An insect-sized drone has six wings of very thin plastic film, and each needs a skeleton. You design that skeleton, 60 a year.

The datum is the middle of the spar at the wing's root, x toward the tip and y up. The wing reaches to x = 32.4 and y = -11.1 mm. It hangs from the spar on four film hinges, each 4.1 mm long, which start at x = 0.5, 9.3, 18.1 and 26.9. They end at y = -1.15, and nothing stiff may lie above that line.

Your part is bonded to a 35 µm film that carries the hinges and a thin trailing rim. A 2 µm membrane covers the film's other side.

At 114 Hz the wing pitches 57° each way, and the hinges then put 0.18 N mm into it. It must turn over quickly, so mass far from the hinges costs most. The layers are stacked on two pins outside the wing before it is cut free.

The 35 µm film is far too limp to hold its shape. Titanium foil of 0.08 mm is several hundred times stiffer in bending and still light. It is used as rolled, with a yield of about 550 MPa, and cut by laser.

One vein runs round the root, leading edge and tip, and two curved ribs reach back from it. The leading vein starts at y = -1.15, so the hinges stay free. It tapers from 0.44 to 0.22 mm toward the tip. The ribs are up to 0.5 mm wide near the leading vein and thin out to 0.15 mm at the trailing edge, where mass costs most. There is no metal along the trailing edge, since the film has a rim there.

If the two ribs alone took the hinges' moment, at a width of only 0.26 mm, they would have 0.09 / (0.26 × 0.08² / 6) = 325 MPa. A 0.26 mm round eases each rib's crotch. Two spurs, 0.2 mm wide, hold the part in its panel until the layers are bonded.

The model, in FreeCAD:

```python
"""Vein stiffener."""

import math

import FreeCAD as App
import Part
from FreeCAD import Vector

WING_L = 32.4
CHORD = 11.1
BAR_H = 0.5
STIFFENER_T = 0.08
HINGE_GAP = 0.9
HINGE_Y = -BAR_H / 2 - HINGE_GAP / 2
VEIN_W, VEIN_TIP_W, RIM_W = 0.44, 0.22, 0.15
VEIN_TOP = HINGE_Y - HINGE_GAP / 2
VEIN_Y = VEIN_TOP - VEIN_W / 2
EDGE_VEIN = [(5.2, -CHORD, RIM_W), (0.2, -5.6, 0.22), (0, VEIN_Y, VEIN_W), (WING_L, VEIN_TOP - VEIN_TIP_W / 2, VEIN_TIP_W), (32, -4.6, RIM_W), (31.3, -6.6, RIM_W)]
EDGE_BENDS = [5, 0.5, 1.2, 3]
RIBS = [[(8.1, VEIN_TOP - 0.2, 0.3), (12, -3, 0.5), (14.4, -6.4, 0.2), (14.9, -10.2, RIM_W)],
        [(18.1, VEIN_TOP - 0.16, 0.26), (21.3, -2.8, 0.46), (22.9, -5.3, 0.2), (23.8, -9, RIM_W)]]
RIB_BENDS, CROTCH_R = [2, 4], 0.26
SPUR_L = 0.6
SPUR_W = 0.2
SPUR_Y = -3.1
SPUR_ENDS = (-SPUR_L, WING_L - 0.2 + SPUR_L)
CORNER_R = 0.08  # inside corners of the foils


def rounded_polyline(points, bends):
    """The edges of an open polyline with an arc at each inner point."""
    edges, start = [], points[0]
    for before, corner, after, radius in zip(points, points[1:], points[2:], bends):
        back = (before - corner).normalize()
        ahead = (after - corner).normalize()
        half = back.getAngle(ahead) / 2
        reach = radius / math.tan(half)
        arc_start = corner + back * reach
        arc_end = corner + ahead * reach
        arc_middle = corner + (back + ahead).normalize() * (radius / math.sin(half) - radius)
        edges.append(Part.LineSegment(start, arc_start).toShape())
        edges.append(Part.Arc(arc_start, arc_middle, arc_end).toShape())
        start = arc_end
    edges.append(Part.LineSegment(start, points[-1]).toShape())
    return edges


def vein(stations, bends):
    """A tapering vein; a flank keeps its distance from the middle line round each bend."""
    middle = [Vector(x, y, 0) for x, y, _ in stations]
    normals = [Vector(0, 0, 1).cross((b - a).normalize()) for a, b in zip(middle, middle[1:])]
    mitres = [(a + b) * (1 / (1 + a.dot(b))) for a, b in zip([normals[0], *normals], [*normals, normals[-1]])]
    flanks = [[at + mitre * (side * width / 2) for at, mitre, (_, _, width) in zip(middle, mitres, stations)] for side in (1, -1)]
    edges = rounded_polyline(flanks[0], bends)
    edges.append(Part.LineSegment(flanks[0][-1], flanks[1][-1]).toShape())
    edges += rounded_polyline(flanks[1][::-1], bends[::-1])
    edges.append(Part.LineSegment(flanks[1][0], flanks[0][0]).toShape())
    return Part.Face(Part.Wire(edges)).extrude(Vector(0, 0, STIFFENER_T))


def upright_edges(shape):
    """The edges that run through the thickness of the foil."""
    return [e for e in shape.Edges if e.BoundBox.ZLength > STIFFENER_T / 2]


# Edge vein, two ribs and the spurs at root and tip
edge_vein = vein(EDGE_VEIN, EDGE_BENDS)
ribs = [vein(rib, RIB_BENDS) for rib in RIBS]
spurs = [Part.makeBox(SPUR_L, SPUR_W, STIFFENER_T, Vector(x, SPUR_Y - SPUR_W / 2, 0))
         for x in (SPUR_ENDS[0], SPUR_ENDS[1] - SPUR_L)]
stiffener = edge_vein.multiFuse(ribs + spurs).removeSplitter()

# Sharp crotches between the ribs and the underside of the edge vein
crotches = [e for e in upright_edges(stiffener)
            if e.CenterOfMass.y > VEIN_TOP - VEIN_W - 0.01
            and any(0.4 < e.CenterOfMass.x - rib[0][0] < 1.2 for rib in RIBS)]
stiffener = stiffener.makeFillet(CROTCH_R, crotches)

# Corners where the spurs meet the edge vein
corners = [e for e in upright_edges(stiffener)
           if abs(abs(e.CenterOfMass.y - SPUR_Y) - SPUR_W / 2) < 1e-4
           and any(0.1 < abs(e.CenterOfMass.x - end) < SPUR_L for end in SPUR_ENDS)]
stiffener = stiffener.makeFillet(CORNER_R, corners)

result = stiffener
Part.show(result)
```
